We need 2,000 pistons a year for a double-acting air cylinder of 50 mm bore, 0.6 MPa and 6.26 mm stroke. Heights run forward from the piston's rear face.

- Rod: 13.94 mm in diameter, its flat end at height 4, held by an M6 button-head bolt from the rear. A 7 x 1.5 O-ring seals this joint.
- The rod alone guides the piston, and its tilt can move the rim 0.16 mm sideways.
- Rod guide: a fixed boss 23 mm across. Its end must stop the piston at full stroke, by a face at height 6.5.
- Cylinder's front wall: at height 20 with the piston fully back.
- Rear stop: a ring face, 26 mm outside and 11.5 mm inside.
- It carries a seal of 50 x 41 x 2.55 and a split rubber magnet of 49 x 43 x 4, which works switches outside the bore.
- Keep it light; -10 to 60 °C.

A light part, round throughout, is turned from 6061-T6 bar. It is hard anodised.

The rod does the guiding, so the piston must not touch the bore. At 49.6 mm it has 0.2 mm of air all round, more than the 0.16 mm of tilt, and needs no wear ring.

The front is hollow, 24 mm wide, and swallows the 23 mm guide boss. The hollow's floor at 6.5 mm is the forward stop. Around it the rim runs on to 12 mm, which gives room for the seal groove, 3 mm wide, and the magnet groove, 4.15 mm wide, one behind the other. At full stroke the rim still clears the front wall by 1.7 mm.

A 14 mm socket, 2.5 mm deep, centres the piston on the rod. Below it a seat 1.15 mm deep squeezes the 1.5 mm O-ring by 23 per cent when the bolt pulls the faces together.

The model, in CadQuery:

```python
"""Piston. Origin: the rear face."""

import cadquery as cq

edge = 0.3  # usual lead-in and edge break
bore_d = 50
rod_d = 14
piston_l, piston_play = 12, 0.4  # the rod carries it, and only its seal touches the bore
hub_l, hollow_d = 6.5, 24  # it is hollow over the rod guide, whose end is its stop
seal_groove_d, seal_groove_w, seal_groove_z = 41, 3, 2.2
magnet_groove_d, magnet_groove_w, magnet_groove_z = 43, 4.15, 6.5
bolt_hole, spigot_depth = 6.6, 2.5
gasket_seat_d, gasket_depth = 10.2, 1.15


def half_section(points):
    """A closed profile of (radius, z), to revolve about Z."""
    return cq.Workplane("XZ").polyline(points).close()


r, hollow, rod = (bore_d - piston_play) / 2, hollow_d / 2, rod_d / 2
spigot_z = hub_l - spigot_depth
piston = half_section([
    (bolt_hole / 2 + edge, 0), (r - edge, 0), (r, edge), (r, piston_l - edge), (r - edge, piston_l), (hollow + edge, piston_l),
    (hollow, piston_l - edge), (hollow, hub_l), (rod + edge, hub_l), (rod, hub_l - edge), (rod, spigot_z),
    (gasket_seat_d / 2, spigot_z), (gasket_seat_d / 2, spigot_z - gasket_depth), (bolt_hole / 2, spigot_z - gasket_depth),
    (bolt_hole / 2, edge)]).revolve(360, (0, 0, 0), (0, 1, 0))
# Grooves for seal and magnet
for d, w, z in ((seal_groove_d, seal_groove_w, seal_groove_z), (magnet_groove_d, magnet_groove_w, magnet_groove_z)):
    piston = piston.cut(cq.Workplane("XY", origin=(0, 0, z)).circle(bore_d).circle(d / 2).extrude(w))

result = piston
```
